Where the lead leaves a mini servo's case, something must keep dust out, protect the cores from the edge and hold when a user pulls the plug out by its lead. The opening is a notch in the bottom cover's 1.0 mm end wall, 4.8 mm wide and 3.0 mm deep from the seam, closed on top by the next case section, whose end wall lies 0.1 mm further in; the lead is three 1.2 mm cores side by side, centred 1.6 mm below the seam. Outside, 4 mm is free in front of the wall, grease and dust are about, and the year's quantity is 30,000.

Sealing and strain relief in one small piece point to moulded rubber, and NBR stands grease.

The neck is 3.4 mm high for a notch of 3.0 mm, so closing the case squeezes it tight. The slot for the lead is 3.4 x 1.0 mm, 0.2 mm less than the lead each way. The rubber is stretched over the lead and bonded to it, since grip alone would let it slide.

A pull has to end in the case and not at the solder joints. The inner flange, 0.8 mm thick, therefore carries a plate 7.0 mm wide that reaches 1 mm above the seam, and bears on the end walls of both case sections. The outer flange, also 0.8 mm, overlaps the notch by 0.5 mm on each side and keeps the piece from slipping inward.

Outside, a 2 mm boot supports the lead where it starts to bend. The whole stands out 2.8 mm, within the 4 mm allowed.

The model, in CadQuery:

```python
"""Grommet."""

import cadquery as cq

SLEEVE_Z = 4.0
WALL = 1.0
SLEEVE_INSET = 0.1  # the covers stand proud of it all round
BOARD_T = 1.0
BOARD_Z = SLEEVE_Z - BOARD_T
CORE_D = 1.2
LEAD_Z = BOARD_Z - CORE_D / 2
NOTCH_W, NOTCH_H, GROMMET_FLANGE, GROMMET_BOOT_L, GROMMET_R = 4.8, 3.0, 0.8, 2.0, 0.5
GROMMET_SQUEEZE, GROMMET_GRIP = 0.4, 0.2  # it is drawn free: higher than its notch, and with a slot narrower than the lead
ANCHOR_W, ANCHOR_H, ANCHOR_Z = 7.0, 3.0, 2.0  # its inner flange takes a pull on the lead into both end walls


def grommet_skin():
    """Its origin lies in the middle of the notch, at the case's outer face."""
    height = NOTCH_H + GROMMET_SQUEEZE
    neck = (
        cq.Workplane("XZ")
        .rect(NOTCH_W, height)
        .extrude(WALL + SLEEVE_INSET)
        .edges("|Y")
        .fillet(GROMMET_R)
    )
    inner_flange, outer_flange = (
        cq.Workplane("XZ")
        .workplane(offset=offset)
        .rect(NOTCH_W + 2 * GROMMET_R, height)
        .extrude(GROMMET_FLANGE)
        .edges("|Y")
        .fillet(GROMMET_R)
        for offset in (WALL + SLEEVE_INSET, -GROMMET_FLANGE)
    )
    anchor = (
        cq.Workplane("XZ")
        .workplane(offset=WALL + SLEEVE_INSET)
        .center(0, ANCHOR_Z - SLEEVE_Z + NOTCH_H / 2 + ANCHOR_H / 2)
        .rect(ANCHOR_W, ANCHOR_H)
        .extrude(GROMMET_FLANGE)
        .edges("|Y")
        .fillet(GROMMET_R)
    )
    boot = (
        cq.Workplane("XZ")
        .workplane(offset=-GROMMET_FLANGE)
        .rect(NOTCH_W, NOTCH_H)
        .extrude(-GROMMET_BOOT_L)
        .edges("|Y")
        .fillet(2 * GROMMET_R)
    )
    return neck.union(inner_flange).union(outer_flange).union(anchor).union(boot)


def lead_slot():
    width = CORE_D - GROMMET_GRIP
    return (
        cq.Workplane("XZ")
        .center(0, LEAD_Z - SLEEVE_Z + NOTCH_H / 2)
        .slot2D(2 * CORE_D + width, width)
        .extrude(NOTCH_W, both=True)
    )


result = grommet_skin().cut(lead_slot())
```
